- Bright trim around a toy camera's window. It must hide the window's flange, hold the window in its pocket and keep the clear dome off a table when the camera is laid face down.
- Datum: the front face of the window's flange; heights outward in mm.
- Window: flange diameter 14.9. The clear dome is 12.8 across where it meets the ring and 0.9 high at its centre.
- Surrounding pocket: diameter 15.24, with its rim at height 1.0. The window lies loose in it; the ring is glued to its wall.
- Handled by children, in dry air at 5 to 35 °C; no working load.
- Quantity: 200,000 a year.

The ring has to look like metal but only keeps a light window in place, so it is moulded in a plating grade of ABS and chromed. Its glue is more than cosmetic: if the ring comes off, the window falls out too, and both are small parts within a child's reach. So it is a two-part epoxy, which grips clean chrome and does not fog the window as superglue can. Its hold is still to be proved: glued samples, pushed from behind through the window, must stand 90 N, the usual pull on small parts of toys.

Its 13 mm bore clears the dome by 0.1 mm all round, and its 15 mm outside covers the 14.9 mm flange. That leaves 0.12 mm to the pocket wall for plating and glue.

The height is 1.1 mm. This puts the ring 0.2 mm above the crown of the dome and 0.1 mm above the pocket's rim, so a flat table touches the ring first. Both front edges are rounded to 0.3 mm: they are pleasant to touch, and plating tends to build up on sharp corners. The back stays flat to sit on the flange.

The part in CadQuery (millimetres):

```python
"""Lens ring."""

import cadquery as cq

RING_OUT, RING_IN = 7.5, 6.5

ring = (
    cq.Workplane("XY")
    .circle(RING_OUT)
    .circle(RING_IN)
    .extrude(1.1)
    .faces(">Z")
    .edges()
    .fillet(0.3)
)

result = ring
```
